This is the base of a small indoor rover; ten are needed a year. Sizes run back from the nose, out from the centreline and down from the top face, in mm.

Three posts with M3 studs stand on top, 6 back and 29.25 out on both sides, and 144 back on the centreline; they press down with 12.6, 12.6 and 25 N. Two geared motors have shafts 121 back and 19 down. Each has a 28 mm can centred 8 ahead of the shaft, ear holes 35 apart across that offset, and a lead cover 14.6 wide pointing forward; it may be turned about the shaft. Tyres begin 39.5 out. A caster bridge, 63.6 long, sits 21 back with its underside 30.5 down; each end has two M3 holes 11.5 apart, 6 up, and a central tongue 3 x 1.2 x 5 high. Two circuit boards hang below on M3 screws 106.3 and 63.3 back, 12.2 right, and 76.3 and 33.3 back, 12.2 left; their signal wires come down from above, between the two. The motors' supply lead, 3 thick, runs forward from the tail, 12 right and 17.5 down, and is tied up 121 back. The motors' spare leads are coiled between the motors, 24.8 to 36 down, and need a place for a tie on the centreline.

The piece has to hold motors, caster and posts true to each other, so I make it one channel, 150 x 70, in PETG, printed with its top on the bed. Walls are 3 thick and 17.5 deep, and reach down only where motors and caster need them.

With the can level with its shaft, the upper ear hole would lie 1.5 under the top, too high for a 6 mm boss. Turning the motor 10 degrees about its shaft brings the hole to 3.2. The bosses stand 2 out, which puts the ears 1.5 from the tyres and shortens the shafts' overhang. The wall there is 4.7 thick.

A cross wall 36 deep ties the motor cheeks together. Two webs run from it to the tail post, which carries 25 N near the open end. Hexagonal traps hold the posts' nuts. Blind grooves in the nose cheeks guide the bridge's tongues and stop them at the right height.

CAD program (CadQuery, mm):

```python
"""Chassis."""

import math

import cadquery as cq

NOSE, TOP = 121, 51  # the nose, ahead of the axle and above the floor
WALL = 3
M3_CLEAR = 3.4
PILOT_29 = 2.3
NUT_AF = 5.5
NUT_H = 2.4
NUT_PLAY = 0.15
WHEEL_R = 32
CAN_D = 28
SHAFT_OFFSET = 8
EAR_PITCH = 35
COVER_W = 14.6
COVER_REACH = 17
MOTOR_DIP = 10  # the lead cover dips, so that the upper ear's screw finds wall
LENGTH, WIDTH = 150, 70
SIDE_DEPTH, END_DEPTH, CHEEK_DEPTH, CHEEK_FOOT = 17.5, 13, 30.5, 19.5
MOTOR_CHEEK_X = -96
MOTOR_CHEEK = [(-125.5, -42), (-112, -42), (-110, -40), (-110, -31.5)]
MOTOR_PAD_X, MOTOR_PAD_L, MOTOR_PLAY, MOTOR_LEAD = -119, 28, 0.25, 0.7
EAR_BOSS_D, EAR_BOSS_L, EAR_BOSS_OUT = 6, 9.6, 2  # they stand out, to bring the motors' bearings near the tyres
CROSS_WALL_X, CROSS_WALL_DEPTH = (-131.5, -128.5), 36  # ties the motor cheeks together
WEB_Y, WEB_T, WEB_TIP_X, WEB_DEPTH = 5, 2.4, -148, 20  # two webs carry the tail post from it
MOTOR_WINDOW_Z, MOTOR_WINDOW = -10.5, [(0, 0), (-10, 0), (-10, -6), (-2.5, -6), (-2.5, -2.5)]
TRUSS_TOP, TRUSS_H, TRUSS_PITCH, TRUSS_X = -5, 7.7, 14.6, -71.9
CHEEK_WINDOW_W, CHEEK_WINDOW_SIDE = 22.5, 6.4
SLOT_X, SLOT_Y = (-108.3, -31.3), (19.8, 30.3)
CROSS_SLOT_X, CROSS_SLOT = -69.8, (6.7, 30)
NOSE_WINDOW = [(-26.5, 15), (-6, 15), (-26.5, 30)]
TAIL_WINDOW = [(-144.3, 12.2), (-115, 30), (-144.3, 30)]
GUSSET_Y = 23
POSTS = [(-6, -29.25), (-6, 29.25), (-144, 0)]
NUT_TRAP_D = 10
LUG_AT, LUG_SIZE, LUG_BAR, TIE_W, TIE_T, LEAD_D = (-121, -12), (9, 3, 13), 3, 2.5, 1, 3  # holds the motors' supply lead
HANK_TURNS = 4
BUNDLE_D = 2.8
BRACKET_HOLES = [(-19.8, 0), (-12.1, -5.7), (-12.1, 5.7)]
CASTER_X = -21
BRIDGE_L = 63.6
BRIDGE_HOLE_X = 5.75
BRIDGE_HOLE_Z = 6
BRIDGE_LEAD = 0.5
TONGUE_W, TONGUE_T, TONGUE_H, TONGUE_PLAY = 3, 1.2, 5, 0.2  # they slide up blind grooves in the cheeks
DRIVERS_X, DRIVER_WINDOW = (-91.3, -48.3), (24, 20.4)
DRIVER_HOLES = [(-15, 12.2), (15, -12.2)]
SIDES = (-1, 1)
DRIVER_SCREWS = [(x + u, -v) for x in DRIVERS_X for u, v in DRIVER_HOLES]
HANK_TOP = HANK_TURNS * BUNDLE_D - CROSS_WALL_DEPTH
LEAD_Z = -WALL - LUG_SIZE[2] - LEAD_D / 2


def across(points, reach, x=0, z=0):
    """A prism across the chassis, reaching equally far to both sides."""
    return cq.Workplane("XZ", origin=(x, 0, z)).polyline(points).close().extrude(reach, both=True)


half = WIDTH / 2
cheek_rear = -SIDE_DEPTH - CHEEK_FOOT
chassis = across(
    [(0, 0), (-LENGTH, 0), (-LENGTH, -SIDE_DEPTH), *MOTOR_CHEEK, (MOTOR_CHEEK_X, -SIDE_DEPTH), (cheek_rear - END_DEPTH, -SIDE_DEPTH),
     (cheek_rear, -CHEEK_DEPTH), (-SIDE_DEPTH, -CHEEK_DEPTH), (0, -END_DEPTH)],
    half,
)

# the channel, with thicker walls at the motors, and gussets at both ends
under_top = cq.Workplane("XY", origin=(0, 0, -WALL))
pads = (
    under_top.pushPoints([(MOTOR_PAD_X, s * half) for s in SIDES])
    .rect(MOTOR_PAD_L, 2 * (half - SLOT_Y[1]))
    .extrude(-TOP)
)
channel = under_top.center(-LENGTH / 2, 0).rect(LENGTH - 2 * WALL, WIDTH - 2 * WALL).extrude(-TOP)
chassis = chassis.cut(channel.cut(pads))
knee = -WALL - (half - WALL - GUSSET_Y)
for x in (-WALL, -LENGTH):
    chassis = chassis.cut(
        cq.Workplane("YZ", origin=(x, 0, 0))
        .polyline([(GUSSET_Y, -WALL), (-GUSSET_Y, -WALL), (WALL - half, knee), (WALL - half, -CHEEK_DEPTH), (half - WALL, -CHEEK_DEPTH), (half - WALL, knee)])
        .close()
        .extrude(WALL)
    )

# truss, cheek window and bridge holes, through both walls
for s in SIDES:
    chassis = chassis.cut(across([(-TRUSS_H, 0), (0, -TRUSS_H), (TRUSS_H, 0)], half, TRUSS_X + s * TRUSS_PITCH, TRUSS_TOP))
w, upright = CHEEK_WINDOW_W / 2, CHEEK_WINDOW_SIDE
chassis = (
    chassis.cut(across([(0, 0), (-TRUSS_H, -TRUSS_H), (TRUSS_H, -TRUSS_H)], half, TRUSS_X, TRUSS_TOP))
    .cut(across([(-w, 0), (-w, -upright), (0, -upright - w), (w, -upright), (w, 0)], half, CASTER_X, TRUSS_TOP))
    .cut(
        cq.Workplane("XZ")
        .pushPoints([(CASTER_X + s * BRIDGE_HOLE_X, BRIDGE_HOLE_Z - CHEEK_DEPTH) for s in SIDES])
        .circle(M3_CLEAR / 2)
        .extrude(half, both=True)
    )
    .cut(across(MOTOR_WINDOW, half, MOTOR_CHEEK_X, MOTOR_WINDOW_Z))
)

# seats for the 28BYJ-48 steppers
dip = math.radians(MOTOR_DIP)
can_x = -NOSE + SHAFT_OFFSET * math.cos(dip)
can_z = WHEEL_R - TOP - SHAFT_OFFSET * math.sin(dip)
can = cq.Workplane(cq.Plane(origin=(can_x, 0, can_z), xDir=(math.cos(dip), 0, -math.sin(dip)), normal=(0, -1, 0)))
cover_reach = COVER_REACH + 2 * MOTOR_PLAY
chassis = chassis.cut(can.circle(CAN_D / 2 + MOTOR_PLAY).extrude(half, both=True))
chassis = chassis.cut(can.center(cover_reach / 2, 0).rect(cover_reach, COVER_W + 2 * MOTOR_PLAY).extrude(half, both=True))
for s in SIDES:
    lead_in = cq.Solid.makeCone(
        CAN_D / 2, CAN_D / 2 + MOTOR_LEAD, MOTOR_LEAD,
        pnt=cq.Vector(can_x, s * (half - MOTOR_LEAD), can_z), dir=cq.Vector(0, s, 0),
    )
    chassis = chassis.cut(cq.Workplane(obj=lead_in))

# windows in the top
side_windows = (
    cq.Workplane("XY")
    .moveTo(sum(SLOT_X) / 2, sum(SLOT_Y) / 2)
    .rect(SLOT_X[1] - SLOT_X[0], SLOT_Y[1] - SLOT_Y[0])
    .polyline(NOSE_WINDOW).close()
    .polyline(TAIL_WINDOW).close()
    .extrude(-WALL)
)
middle_windows = (
    cq.Workplane("XY")
    .pushPoints([(x, 0) for x in DRIVERS_X])
    .rect(*DRIVER_WINDOW)
    .moveTo(CROSS_SLOT_X, 0)
    .rect(*CROSS_SLOT)
    .extrude(-WALL)
)
screw_holes = cq.Workplane("XY").pushPoints(DRIVER_SCREWS + POSTS + BRACKET_HOLES).circle(M3_CLEAR / 2).extrude(-WALL)
chassis = chassis.cut(side_windows).cut(side_windows.mirror("XZ")).cut(middle_windows).cut(screw_holes)

# bosses for the motors' screws
for offset in (half + EAR_BOSS_OUT, EAR_BOSS_L - half - EAR_BOSS_OUT):
    ears = can.workplane(offset=offset).pushPoints([(0, s * EAR_PITCH / 2) for s in SIDES])
    chassis = chassis.union(ears.circle(EAR_BOSS_D / 2).extrude(-EAR_BOSS_L))
    chassis = chassis.cut(ears.circle(PILOT_29 / 2).extrude(-EAR_BOSS_L))

# the cross wall, with a hole for the supply lead and a slot for a tie, and the tail post's webs
chassis = chassis.union(
    cq.Workplane("YZ", origin=(CROSS_WALL_X[0], 0, 0))
    .moveTo(0, -(CROSS_WALL_DEPTH + WALL) / 2)
    .rect(WIDTH - 2 * WALL, CROSS_WALL_DEPTH - WALL)
    .moveTo(LUG_AT[1], LEAD_Z)
    .circle(LEAD_D)
    .moveTo(0, HANK_TOP + (TIE_T + 1) / 2)
    .rect(TIE_W + 1, TIE_T + 1)
    .extrude(CROSS_WALL_X[1] - CROSS_WALL_X[0])
)
web = across([(WEB_TIP_X, -WALL), (WEB_TIP_X, -WALL - NUT_H), (CROSS_WALL_X[0], -WEB_DEPTH), (CROSS_WALL_X[0], -WALL)], WEB_T / 2)
for s in SIDES:
    chassis = chassis.union(web.translate((0, s * WEB_Y, 0)))

# blind grooves with flared mouths, which guide and stop the caster bridge
w, h = TONGUE_W / 2 + TONGUE_PLAY, TONGUE_H + TONGUE_PLAY / 2
chassis = chassis.cut(
    across(
        [(-w - BRIDGE_LEAD, 0), (w + BRIDGE_LEAD, 0), (w, BRIDGE_LEAD), (w, h), (-w, h), (-w, BRIDGE_LEAD)],
        BRIDGE_L / 2 + TONGUE_T + TONGUE_PLAY, CASTER_X, -CHEEK_DEPTH,
    )
)

# traps that hold the posts' nuts against turning
posts = cq.Workplane("XY", origin=(0, 0, -WALL)).pushPoints(POSTS)
chassis = chassis.union(posts.circle(NUT_TRAP_D / 2).extrude(-NUT_H))
chassis = chassis.cut(posts.polygon(6, (NUT_AF + 2 * NUT_PLAY) / math.cos(math.pi / 6)).extrude(-2 * NUT_H - 0.6))

# the lug for the cable tie
lug = cq.Workplane("XY").box(*LUG_SIZE, centered=(True, True, False)).translate((*LUG_AT, -WALL - LUG_SIZE[2]))
tie_slot = (
    cq.Workplane("XY")
    .box(TIE_W + 1, LUG_SIZE[1], TIE_T + 1, centered=(True, True, False))
    .translate((*LUG_AT, LUG_BAR - WALL - LUG_SIZE[2]))
)
chassis = chassis.union(lug).cut(tie_slot)

result = chassis
```
